Players set a ball launcher from a small hand-operated box, and this is its upper half. Measured from the box's lower end, its centre line and its back, it meets the lower half at height 22 along an outline 210 mm long, 114 mm wide at the lower end, 124 at 138 mm and 74 at the top. Inside the joint the lower half's rim is cut back to a thickness of 1.2 mm, 1.7 mm deep. The circuit board's upper face lies at height 27.6 and is screwed up from below at (±17, 55), (±17, 89) and (±24, 146); the lower half's screws come at (±46, 12) and (±48, 146), all 2.9 mm. Eight soft keys centre on (0, 72): one there, arrows 29 mm to each side and 33 mm up and down, and ovals at three of the corners (±34, ±33), all but the lower right. The middle key is 13.6 x 15 mm, the arrows are 15.7 wide and 17.6 long, the ovals 19.9 x 14.4, and the keys' wider skirts stand on the board and reach height 39.1. A display with a 56 x 34 mm face, its top at height 40.1, sits at 179 mm under a clear 1 mm window. Firm thumbs press it daily. 4,000 a year.

With so many openings and screw points on one face, this is a job for a moulding, in ABS with 2.4 mm walls. It opens downward, so bosses, key holes and display opening all draw straight.

The face is 38 mm high at the edge, with a raised field at 41.5 mm for the keys and a bezel at 43 mm for the display. The bezel's floor comes out at 40.6 mm, half a millimetre above the display. A 1 mm recess on top takes the window flush.

Key holes are 0.3 mm larger all round than the keys, so they move freely without showing a gap. Six bosses run down to the board at 27.6 mm. Two pairs stand among the keys, none of which is more than about 24 mm from a boss, so a thumb's push goes through the board into the face. The corner keys overhang these pairs by 23 mm, and there a push of 10 N still bends the 1.6 mm board by about 0.4 mm. The screw holes of these four bosses run up to 40.1 mm, 1 mm into the face, which leaves 1.4 mm over them. If they stopped at 36.6 mm, as the holes of the other bosses do, 4.9 mm of solid plastic would be left up to the key field, twice the wall, and sink marks would show between the keys. Four more bosses meet the lower half. A lip of 1.5 mm runs inside the joint and lines up the halves. Shallow recesses protect two labels.

The part in CadQuery (millimetres):

```python
"""Box front."""

import math
import cadquery as cq

DRAFT = 0.6
PILOT = {2.2: 1.7, 2.9: 2.3, 4.2: 3.3}  # cored holes for ISO 7049 tapping screws
BOSS = {2.2: 5, 2.9: 6.4, 4.2: 9}
LABEL_DEEP = 0.4
BOX_PART, BOX_TOP, BOX_PANEL, BOX_HOOD, BOX_WALL = 22, 38, 41.5, 43, 2.4
BOX_SCREWS = [(s * x, y) for s in (-1, 1) for x, y in ((46, 12), (48, 146))]
BOARD_Z, BOARD_T = 26, 1.6
BOARD_SCREWS = [(s * x, y) for s in (-1, 1) for x, y in ((17, 55), (17, 89), (24, 146))]
KEY_Y, KEY_ROW, KEY_COLUMN, KEY_CORNER = 72, 33, 29, 34
ARROWS = [(0, KEY_Y + KEY_ROW, 0), (-KEY_COLUMN, KEY_Y, 90), (0, KEY_Y - KEY_ROW, 180), (KEY_COLUMN, KEY_Y, -90)]
OVALS = [(-KEY_CORNER, KEY_Y + KEY_ROW), (KEY_CORNER, KEY_Y + KEY_ROW), (-KEY_CORNER, KEY_Y - KEY_ROW)]
DISPLAY_Y, LENS_T = 179, 1
tan = lambda a: math.tan(math.radians(a))


def both(half):
    """A symmetric outline from its right half."""
    return list(half) + [(-c[0], *c[1:]) for c in reversed(half) if c[0]]


def rect(u0, u1, v0, v1, r=0):
    return [(u0, v0, r), (u1, v0, r), (u1, v1, r), (u0, v1, r)]


def outline(corners, z, inset=0):
    """A closed line at height z through corners (u, v) or (u, v, radius), set in by inset."""
    points = [cq.Vector(c[0], c[1]) for c in corners]
    hand = math.copysign(1, sum(p.cross(q).z for p, q in zip(points, points[1:] + points[:1])))
    turns = []
    for k, (c, p) in enumerate(zip(corners, points)):
        a, b = (p - points[k - 1]).normalized(), (points[(k + 1) % len(points)] - p).normalized()
        p = p + cq.Vector(-(a + b).y, (a + b).x) * (hand * inset / (1 + a.dot(b)))
        r = max(c[2] - inset * math.copysign(1, a.cross(b).z * hand), 0.3) if len(c) > 2 and c[2] else 0
        half = a.getAngle(b) / 2
        turns.append((p - a * (r * math.tan(half)), p + (b - a).normalized() * (r * (1 / math.cos(half) - 1)), p + b * (r * math.tan(half)), r))
    line = cq.Workplane("XY", origin=(0, 0, z)).moveTo(turns[0][0].x, turns[0][0].y)
    for (_, mid, end, r), after in zip(turns, turns[1:] + turns[:1]):
        if r:
            line = line.threePointArc((mid.x, mid.y), (end.x, end.y))
        line = line.lineTo(after[0].x, after[0].y)
    return line.close().val()


def prism(corners, a, b, inset=0, draft=DRAFT, edge=0):
    """An outline at height a, drawn to height b with draft. edge rounds the top."""
    ends = [outline(corners, a, inset), outline(corners, b, inset + abs(b - a) * tan(draft))]
    solid = cq.Workplane(obj=cq.Solid.makeLoft(ends, True))
    return solid.faces(">Z").edges().fillet(edge) if edge else solid


def rods(spots, d, a, b, draft=DRAFT):
    """Round rods from height a to b, narrowing with draft."""
    height = abs(b - a)
    rod = cq.Solid.makeCone(d / 2, d / 2 - height * tan(draft), height, cq.Vector(0, 0, a), cq.Vector(0, 0, b - a))
    return cq.Workplane("XY").pushPoints(spots).eachpoint(lambda spot: rod.moved(spot))


def pilots(spots, size, mouth, end):
    """Cored holes for tapping screws of a size."""
    return rods(spots, PILOT[size] + 0.08, mouth, end, draft=0.52)


BOX_EDGE = both([(57, 0, 12), (62, 138, 25), (37, 210, 12)])
BEZEL = both([(42, 156, 6), (29, 203, 6)])
BOX_LABELS = [rect(-48, 48, 6.5, 21, 2), rect(-48, 48, 132, 150, 2)]
KEY_SHAPES = {
    "arrow": both([(6.2, -7.5, 1), (6.2, 1.5), (9, 1.5, 0.8), (0, 10.5, 1)]),
    "square": rect(-6.8, 6.8, -7.5, 7.5, 1.2),
    "oval": both([(0, -10.2, 12), (13.6, 0, 5.5), (0, 10.2, 12)]),
}
KEYS = [("arrow", *a) for a in ARROWS] + [("square", 0, KEY_Y, 0)] + [("oval", x, y, 0) for x, y in OVALS]
BOARD_TOP = BOARD_Z + BOARD_T


def make_box_front():
    plateau, under = both([(51, 24, 6), (54, 128, 6)]), BOX_PANEL - BOX_WALL
    front = (
        prism(BOX_EDGE, BOX_PART, BOX_TOP, draft=3, edge=4)
        .union(prism(plateau, BOX_TOP, BOX_PANEL, draft=15, edge=1.2))
        .union(prism(BEZEL, BOX_TOP, BOX_HOOD, inset=-1.8, draft=15, edge=0.8))
    )
    for label in BOX_LABELS:
        front = front.cut(prism(label, BOX_TOP, BOX_TOP - LABEL_DEEP, draft=15))
    front = (
        front.cut(prism(BOX_EDGE, BOX_PART, BOX_TOP - BOX_WALL, inset=BOX_WALL, draft=3, edge=1.8))
        .cut(prism(plateau, BOX_TOP - BOX_WALL, under, inset=1.8, draft=15))
        .cut(prism(BEZEL, BOX_TOP - BOX_WALL, BOX_HOOD - BOX_WALL, draft=15))
        .cut(prism(BEZEL, BOX_HOOD, BOX_HOOD - LENS_T, inset=1.2, draft=0))
        .cut(prism(rect(-28, 28, DISPLAY_Y - 17, DISPLAY_Y + 17, 1), BOX_HOOD, BOX_HOOD - BOX_WALL, draft=0))
    )
    for shape, x, y, a in KEYS:
        key = prism(KEY_SHAPES[shape], under - 1, BOX_PANEL + 1, inset=-0.3, draft=0)
        front = front.cut(key.rotate((0, 0, 0), (0, 0, 1), a).translate((x, y, 0)))
    for spots, low, top in (
        (BOX_SCREWS, BOX_PART, BOX_TOP - BOX_WALL),
        (BOARD_SCREWS[:2] + BOARD_SCREWS[3:5], BOARD_TOP, under),
        (BOARD_SCREWS[2::3], BOARD_TOP, BOX_TOP - BOX_WALL),
    ):
        front = front.union(rods(spots, BOSS[2.9], top, low))
        front = front.cut(pilots(spots, 2.9, low, top + 1))  # 1 into the face, so that no thick plastic over them leaves sink marks
    lip = prism(BOX_EDGE, BOX_PART, BOX_PART - 1.5, inset=1.35, draft=0).cut(
        prism(BOX_EDGE, BOX_PART, BOX_PART - 1.5, inset=BOX_WALL, draft=0)
    )
    return front.union(lip)


result = make_box_front()
```
